Along the top and bottom of a refrigerator's door opening, a strip must join the warm steel front frame to the cold stainless liner without carrying heat between them. Take the liner's inner face and the frame's front face as datums. The liner's edge is 0.6 mm thick, lies just outside its inner face and ends 30 mm behind the front. The frame's edge ends 5 mm outside the inner face and must be covered. The opening is 586 mm wide, and upright strips meet this one at its corners. Near the hinge the door's gasket sweeps about 1 mm in front of the frame, at 7.5 mm outside the liner's face. Liquid foam rises behind the strip, food and cleaning water touch the front. 6,000 are needed each year.

Plastic conducts far less heat than steel, and one constant section suits extrusion, so this is an ABS profile, cut to length with 45 degree mitres. It measures 586 mm along the liner's inner face.

A sloping web about 1.5 mm thick leads from the frame back to the liner and keeps the two metals some 29 mm apart. At its rear, two 1.5 mm jaws form a groove 0.9 mm wide and 8 mm deep. The 0.6 mm liner edge enters it with sealant, and chamfered mouths guide it in.

At the front, a lip reaches 7.5 mm outside the liner's face and so covers the frame's raw edge by 2.5 mm. It is feathered from 1.5 mm down to 0.5 at its tip, because the gasket passes only about 1 mm in front of the frame there.

CAD program (FreeCAD, mm):

```python
"""Cross breaker."""

import FreeCAD as App
import Part
from FreeCAD import Vector

W = 690
X = W / 2
SKIN = 0.6
WALL = 52
IN_X = X - WALL
LINER_Y = 30
BREAKER_D = 38
JAW = 1.5
JAW_PLAY = 0.15
JAW_IN, JAW_OUT = -JAW_PLAY - JAW, SKIN + JAW_PLAY + JAW
BREAKER = [(7.5, 0), (7.5, -0.5), (2.5, -1.5),  # its lip is feathered, and clears the gasket's swing
           (JAW_IN, 20), (JAW_IN, BREAKER_D), (JAW_IN + 0.8, BREAKER_D), (-JAW_PLAY, BREAKER_D - 2), (-JAW_PLAY, LINER_Y - JAW_PLAY),
           (SKIN + JAW_PLAY, LINER_Y - JAW_PLAY), (SKIN + JAW_PLAY, BREAKER_D - 2), (JAW_OUT - 0.8, BREAKER_D), (JAW_OUT, BREAKER_D),  # the groove takes the liner's edge, in sealant
           (JAW_OUT, LINER_Y - JAW), (-JAW_PLAY, LINER_Y - JAW), (-JAW_PLAY, 20.3), (3.7, 0)]
length = 2 * IN_X


def prism(points, direction):
    return Part.Face(Part.makePolygon(points + points[:1])).extrude(direction)


# 45 degree mitres at both ends, length measured at x = 0
mitres = prism(
    [Vector(x, -10, z) for x, z in [(-10, -length / 2 + 10), (10, -length / 2 - 10),
                                    (10, length / 2 + 10), (-10, length / 2 - 10)]],
    Vector(0, BREAKER_D + 20, 0),
)

strip = prism(
    [Vector(x, y, -length / 2 - 20) for x, y in BREAKER],
    Vector(0, 0, length + 40),
).common(mitres)

result = strip
Part.show(result)
```
